Design the end closure for a ballast capsule on a pool cleaner; each capsule takes two, so 60,000 are needed a year. The capsule is an ASA tube of 30 mm outside diameter and 49 mm length, and its bore is 25.8 mm at the mouth, narrowing by about 0.02 mm per millimetre of depth. Inside lies a loose steel slug, 25 mm in diameter and 32 mm long.

The closure has to keep chlorinated water out at 2.5 m for the life of the product, and between them the two must stop the slug from knocking. Nobody will open the capsule again. Hands and pool walls will touch the outside.

A joint that is never opened can be welded, and ultrasound does it in seconds if both sides are the same plastic, so the cap is ASA. A ridge 0.4 mm high runs round its face at 28 mm diameter, in the middle of the tube's end wall, and melts first.

An 8 mm spigot centres the cap with 0.1 mm a side. With the slug in the middle, its end lies 8.5 mm deep. A second ridge on the spigot therefore reaches 8.9 mm below the cap's face, which is 8.5 mm below the tip of the first. As the weld sinks, this ridge melts against the slug and holds it still. The slug and both caps must be in place before either cap is welded. A cap welded to an empty capsule keeps its whole ridge, and the other's must then melt by 0.8 mm of its 0.9 mm, so that a slug only 0.2 mm too long would hold the joint open.

Outside, the cap is a smooth dome 10 mm high. At 2.5 m the water presses it on with 0.025 MPa × 730 mm² = 18 N, so depth closes the joint. The inside is hollowed to walls of about 2 mm to avoid sink marks. Only the ring where dome, face and spigot meet stays 3.6 mm thick, and a faint mark may show there. A straight-pull mould parted at the rim makes the cap.

CAD program (build123d, mm):

```python
"""Weight cap."""

import math
from build123d import *

WALL = 2.2
DRAFT = math.tan(math.radians(1))
CORE_DRAFT = math.tan(math.radians(0.55))
CAPSULE_R = 15
CAPSULE_HALF = 24.5
CAP_H = 10
CAP_SPIGOT = 8
DIRECTOR = 0.4  # height of the ridge that the ultrasonic weld melts
SLUG_D, SLUG_L = 25, 32


def outline(points, plane=Plane.XZ):
    """A closed polygon; on Plane.XZ its points are radius and height."""
    return plane * Face(Wire.make_polygon([(x, y, 0) for x, y in points]))


def pin(x, y, radius, low, high, draft=CORE_DRAFT):
    """A round post along z, narrowing by the draft from low to high."""
    return Solid.make_cone(radius, radius - abs(high - low) * draft, abs(high - low), Plane((x, y, low), z_dir=(0, 0, high - low)))


def below(z):
    return Solid.make_box(700, 700, 100, Plane((-300, -300, z - 100)))


def cap_ball(radius, low, top, inset=0.0):
    """The ball whose cap stands on that radius at height low and reaches top, less inset."""
    size = (radius ** 2 + (top - low) ** 2) / (2 * (top - low))
    return Pos(Z=top - size) * Solid.make_sphere(size - inset)


CAPSULE_BORE_R = SLUG_D / 2 + 0.15

spigot, rim = CAPSULE_BORE_R + (CAPSULE_HALF - CAP_SPIGOT) * CORE_DRAFT - 0.1, (CAPSULE_R + 0.2, 1.2)
with BuildPart() as cap:
    add(cap_ball(*rim, CAP_H))
    add(below(rim[1]), mode=Mode.SUBTRACT)
    director = [(CAPSULE_R - 1 + r, z) for r, z in ((0.4, 0), (0.1, -DIRECTOR), (-0.1, -DIRECTOR), (-0.4, 0))]
    revolve(outline([(0, rim[1]), rim, (CAPSULE_R + 0.25, 0), *director, (spigot + CAP_SPIGOT * CORE_DRAFT, 0),
                     (spigot, 0.5 - CAP_SPIGOT), (spigot - 0.4, -CAP_SPIGOT), (0, -CAP_SPIGOT)]), Axis.Z)
    add(cap_ball(*rim, CAP_H, WALL) & pin(0, 0, spigot - 1.7, -CAP_SPIGOT, CAP_H, DRAFT), mode=Mode.SUBTRACT)
    # a second ridge melts against the slug and holds it still
    reach = SLUG_L / 2 - CAPSULE_HALF - DIRECTOR
    revolve(outline([(spigot - 0.5, -CAP_SPIGOT), (spigot - 0.9, reach), (spigot - 1.2, reach), (spigot - 1.6, -CAP_SPIGOT)]), Axis.Z)

result = cap.part
```
